- Job: keep a cable harness from chafing on the steel tube through which it rises in a robot's turning axis.
- Steel tube: upright, bore 120 mm as drawn, 329 long, open at both ends. Its top end face is flat from Ø121.6 to Ø126.
- Harness: a bundle that fits a 108 circle. It twists by up to 150° either way and rubs along the whole bore.
- Assembly: the liner goes in from above. Later a lip seal for a Ø130 shaft is lowered over the tube's top, past whatever stands there.
- Environment: dry, warmed by a gearbox round the tube; allow a rise of 30 K.
- The liner must be replaceable without tools in the tube.
- Needed: 120 a year.

The liner must be smooth, softer than steel and free to grow. Acetal slides well against cable jackets without grease, and turns cleanly from tube in light cuts.

The bore is 112, which leaves 2 mm round the bundle. The outside is 119.5, so the wall is 3.75. The 0.5 of play in the tube takes the plastic's growth: 119.5 × 0.00011 × 30 K = 0.4 mm.

A collar, 6 thick, rests on the tube's end face, and the liner hangs from it. Nothing else holds it, so it can lengthen downward by about 1 mm and lifts out by hand. The collar's outside is a cone, from Ø122 at its top to Ø127 at its foot, for the Ø130 seal to pass safely: a seal's free lip is smaller than its shaft, and the lead-in for this size should start at Ø124.5 or less. A straight Ø128 collar would cover the flat, but its top edge, broken by 0.8, would be Ø126.4, which is 1.9 too wide and can fold or nick the lip. The play lets the liner sit 0.25 off centre, so covering the flat all round takes 126 + 2 × 0.25 = 126.5; the foot, whose edge is left sharp, does that, and leads the lip on to the tube. That edge must be free of burrs, since the lip slides over it.

Below the collar the liner is 329 long, and covers the steel right to its lower end. Both mouths of the bore are broken by 0.8, because the harness bends there.

The part in CadQuery (millimetres):

```python
"""Tube liner."""

import cadquery as cq

LEAD = 0.8
PEDESTAL_Z = 150
CELLAR_Z = 115
J1_HUMP_Z = 440

CABLE_TUBE_LENGTH = (PEDESTAL_Z - 10 - CELLAR_Z) + 4.9 + (J1_HUMP_Z + 9.1 - PEDESTAL_Z)  # the steel tube round the liner
COLLAR_T, COLLAR_TOP, COLLAR_FOOT = 6, 122, 127  # a cone, which leads the seal's lip on to the tube; its foot stays sharp, to cover the tube's end face
TUBE_LINER_D, TUBE_LINER_BORE = 119.5, 112  # hangs by its collar, and keeps the twisting harness off the steel

low, high = CABLE_TUBE_LENGTH, CABLE_TUBE_LENGTH + COLLAR_T
outer, inner = TUBE_LINER_D / 2, TUBE_LINER_BORE / 2

# the half section, with a lead-in on the corners of the liner
result = (
    cq.Workplane("XZ")
    .polyline([
        (inner + LEAD, 0),
        (outer - LEAD, 0),
        (outer, LEAD),
        (outer, low),
        (COLLAR_FOOT / 2, low),
        (COLLAR_TOP / 2, high),
        (inner + LEAD, high),
        (inner, high - LEAD),
        (inner, LEAD),
    ])
    .close()
    .revolve(360, (0, 0, 0), (0, 1, 0))
)
```
